Between a servomotor's flange and the gear unit it drives lies a flat joint that must keep 90 °C gear oil in. Design the sheet that fills this joint and carries moulded silicone sealing lines on its gear side. Both faces are 200 mm across. A 130 mm spigot, 3.5 mm high, passes through the middle, and four M10 bolts pass through 11 mm holes on a 165 mm circle at 45 degrees. Two oil ways, 94 mm from the axis, end against the sheet and must stay closed. The spigot has to keep most of its height in the gear unit's bore. 2,000 a year.

The silicone lines do the fine sealing, so the sheet only has to fill the joint, carry them and give a little under the bolts. Cork composite does that, and a steel-rule die cuts outline, bore and holes in one stroke, so they are always in the same place to each other.

I keep it 0.5 mm thick, which leaves 2.5 to 3 mm of the spigot's height for centring, depending on how far the silicone lines are pressed. The outside matches the flange at 200 mm. The bore is 131 mm, half a millimetre clear of the spigot all round, and the bolt holes are 11.5 mm, so the sheet never rides up on an edge. There are no holes at the oil ways: the plain sheet covers them.

CAD program (build123d, mm):

```python
"""Flange gasket."""

import math
from build123d import *

FLANGE_D = 200
BOLT_CIRCLE = 165
BOLT_ANGLES = (45, 135, 225, 315)
GASKET_T, GASKET_BORE, GASKET_HOLE = 0.5, 131, 11.5


def polar(r, degrees):
    return r * math.cos(math.radians(degrees)), r * math.sin(math.radians(degrees))


def diagonals(circle):
    return [polar(circle / 2, angle) for angle in BOLT_ANGLES]


with BuildPart() as gasket:
    with BuildSketch():
        Circle(FLANGE_D / 2)
        Circle(GASKET_BORE / 2, mode=Mode.SUBTRACT)
        with Locations(*diagonals(BOLT_CIRCLE)):
            Circle(GASKET_HOLE / 2, mode=Mode.SUBTRACT)
    extrude(amount=GASKET_T)

result = gasket.part
```
